We print through screens that slide into two rails. At the entry end each rail must hang from an upright aluminium plate, 12 mm thick. Design the hanger, 12 a year.

Datum: the corner where the plate's face, extended down, meets the top of the rail's raised lip. The plate's face runs from 37 to 117 mm above the lip. The lip is 17 mm wide and runs away from the plate, square to it. To lead the screen in, its inner side is cut back by 4 mm over the first 18 mm from the plate, and slopes out to the full width at 33 mm. The screen passes along its inner side, and a belt cover stands 1 mm beyond its outer side, so the part must stay above the lip. Further along, a moving arm comes within 122 mm of the plate.

The operator clamps the screen by hand. That presses the rail down with up to 800 N, 85 mm from the plate and up to 33 mm inside the lip. The rail may be screwed from below and the plate from its far side. Solvent is wiped about here.

A triangle suits a load that hangs out from a wall. The hanger is a 12 mm thick piece of S235, 112 high at the wall and 110 long on the lip. It narrows to 8 mm at its tip, fits over the 13 mm that the lip has at the plate, 1 mm in from its outer side, and stays 12 mm short of the moving arm.

All screws enter its edges. An M6 thread leaves only 3 mm of wall either side, so I prefer steel to aluminium. The two edges are milled square to each other, since they align the rail. Nickel plating resists the wiping.

Two M6 threads at 52 and 97 mm height hold it to the plate. The clamp's moment is 800 x 85 = 68 N m. About the plate's lower edge, the upper screw takes some 1,070 N. Two M5 threads, 20 and 70 mm out, carry the rail. With its twist the outer one sees 900 + 800 x 49/12 = 4,200 N, within a fully tightened screw.

The model, in FreeCAD:

```python
"""Holder gusset."""

import FreeCAD as App
import Part
from FreeCAD import Vector

UP = Vector(0, 0, 1)
RIGHT = Vector(1, 0, 0)
PITCH = {3: 0.5, 4: 0.7, 5: 0.8, 6: 1, 8: 1.25, 10: 1.5, 12: 1.75, 16: 2}

mesh_z = 930
holder_h = 18
hanger_screws_x = (20, 70)
hanger_screws_z = (1000, 1045)


def holes(shape, points, way, d, depth):
    for p in points:
        shape = shape.cut(Part.makeCylinder(d / 2, depth, p, way))
    return shape


def tapped(shape, points, way, m, depth):
    """Blind threads, drilled two and a half pitches deeper."""
    pitch = PITCH[m]
    shape = holes(shape, points, way, m, depth)
    return holes(shape, points, way, round(m - pitch + 0.001, 1), depth + 2.5 * pitch)


def slab(corners, thickness):
    """An outline in XZ extruded to both sides of the plane."""
    points = [Vector(x, -thickness / 2, z) for x, z in corners]
    face = Part.Face(Part.makePolygon(points + points[:1]))
    return face.extrude(Vector(0, thickness, 0))


gusset = slab([(0, 0), (110, 0), (110, 8), (45, 112), (0, 112)], 12)
gusset = tapped(gusset, [Vector(x, 0, 0) for x in hanger_screws_x], UP, 5, 11)
gusset = tapped(gusset, [Vector(0, 0, z - mesh_z - holder_h) for z in hanger_screws_z], RIGHT, 6, 12)

result = gusset
Part.show(result)
```
